One of a pair of side arms that hang a mixer's petrol engine off an upright mounting plate.

Datum: the plate's face for distances out, the underside of the engine's shelf for heights, and the engine's middle line for widths.

- Three M8 bolts come through the plate at width 85, heights 69, 147 and 225. A spanner reaches them only from behind the plate.
- The shelf is 3 mm thick, 100 mm to its edge and ends 203 mm out. It rests on this arm and is welded to its foot and ear, with two M8 engine bolts going through shelf and foot at 113 and 183 out, width 85.
- The housing's side cover is at width 179.
- The engine weighs 12.5 kg, its centre about 150 mm out. It shakes with 1 g at 53 Hz, so the arm should be stiff rather than just strong.
- A belt runs up from the engine's pulley, which is 45 mm in radius and 29 mm out, and takes 1.8 kW at 533 rpm. The plate's bolt holes are upright slots, in which shelf and arms slide to tighten the belt.
- Hot, oily, sometimes wet.
- 2,000 a year of this hand.

Half the engine, doubled for shaking, is about 123 N at 150 mm: some 18 Nm, or 120 N of pull over the 156 mm between the outer bolts. The belt loads the arm more. 1.8 kW at 533 rpm is 32 Nm, or 0.72 kN at 45 mm; with the slack side I count double, 1.4 kN upward, about half to each arm. It pulls 84 mm inside the inner engine bolts, so it presses the outer ones, 70 mm further out, down with 0.7 × 84 / 70 = 0.84 kN. That bends the web by 59 Nm at the inner bolts, where it is 125 mm deep: about 8 N/mm², against 235 for S235. Strength is easy; stiffness sets the shape.

I use an upright triangular web of 3 mm S235, full height at the plate and about 20 mm at the tip, so the depth is where the bending is. It stands at width 103 to 106, outside the shelf's edge, which leaves room for the inside bend.

Two flanges fold inwards and reach width 70. The ear lies on the mounting plate and the foot lies under the shelf, so each bolt at width 85 clamps flat metal. The foot has 9 mm holes for the engine's bolts.

The ear's three holes are 10.5 mm, for the pilots of M8 weld nuts, since nobody can hold a nut inside. The blank is cut by laser, folded twice, and coated after welding with the nuts plugged.

The part in CadQuery (millimetres):

```python
"""Near gusset, the side arm. Its ear is bolted to the mounting plate, and the engine's bolts pass through its foot.
x runs out from the plate, whose face is at x = 457; y is height, with the shelf's underside at y = 628;
z is width, growing away from the engine, with z = 0 at width 103."""

import math

import cadquery as cq

FLANGE_X = 450
BACK_T = 2
PLATE_T = 5
SHELF_X = FLANGE_X + BACK_T + PLATE_T
SHELF_T = 3
SHELF_TOP = 631
SHELF_END = 660
SHELF_HALF = 100
SHELF_BOLT_Y, SHELF_BOLT_ZS = 85, [697 + 78 * k for k in range(3)]
GUSSET_Y, GUSSET_TOP, GUSSET_TIP, GUSSET_FLANGE = SHELF_HALF + SHELF_T, SHELF_BOLT_ZS[-1] + 16, 650, 30
ENGINE_BOLTS = [(x, y) for x in (570, 640) for y in (-85, 85)]
WELD_HOLE = 10.5


def flange(a, b, t, wall, corner=2):
    """A bend down of inside radius t on the edge a-b of a sheet that lies to its left, and the wall beyond.
    wall: its length."""
    edge = cq.Vector(*b) - cq.Vector(*a)
    s = math.sqrt(0.5)
    return (
        cq.Workplane(cq.Plane(origin=(*a, 0), xDir=(-edge.y, edge.x, 0), normal=edge))
        .moveTo(0, t)
        .threePointArc((-2 * t * s, -t + 2 * t * s), (-2 * t, -t))
        .lineTo(-2 * t, -t - wall)
        .lineTo(-t, -t - wall)
        .lineTo(-t, -t)
        .threePointArc((-t * s, -t + t * s), (0, 0))
        .close()
        .extrude(edge.Length)
        .faces("<Z")
        .edges()
        .filter(lambda e: e.Length() < 2 * t)
        .fillet(corner)
    )


edge = SHELF_X + 2 * SHELF_T
part = (
    cq.Workplane("XY")
    .polyline([(edge, SHELF_TOP), (SHELF_END, SHELF_TOP), (SHELF_END, GUSSET_TIP), (edge + 12, GUSSET_TOP), (edge, GUSSET_TOP)])
    .close()
    .extrude(SHELF_T)
    .union(flange((edge, GUSSET_TOP), (edge, SHELF_TOP + 2), SHELF_T, GUSSET_FLANGE))
    .union(flange((edge + 2, SHELF_TOP), (SHELF_END, SHELF_TOP), SHELF_T, GUSSET_FLANGE))
)
weld_holes = (
    cq.Workplane("YZ", origin=(SHELF_X, 0, 0))
    .pushPoints([(z, SHELF_BOLT_Y - GUSSET_Y) for z in SHELF_BOLT_ZS])
    .circle(WELD_HOLE / 2)
    .extrude(SHELF_T)
)
engine_holes = (
    cq.Workplane("XZ", origin=(0, SHELF_TOP, 0))
    .pushPoints([(x, y - GUSSET_Y) for x, y in ENGINE_BOLTS if y > 0])
    .circle(4.5)
    .extrude(2 * SHELF_T)
)

result = part.cut(weld_holes).cut(engine_holes)
```
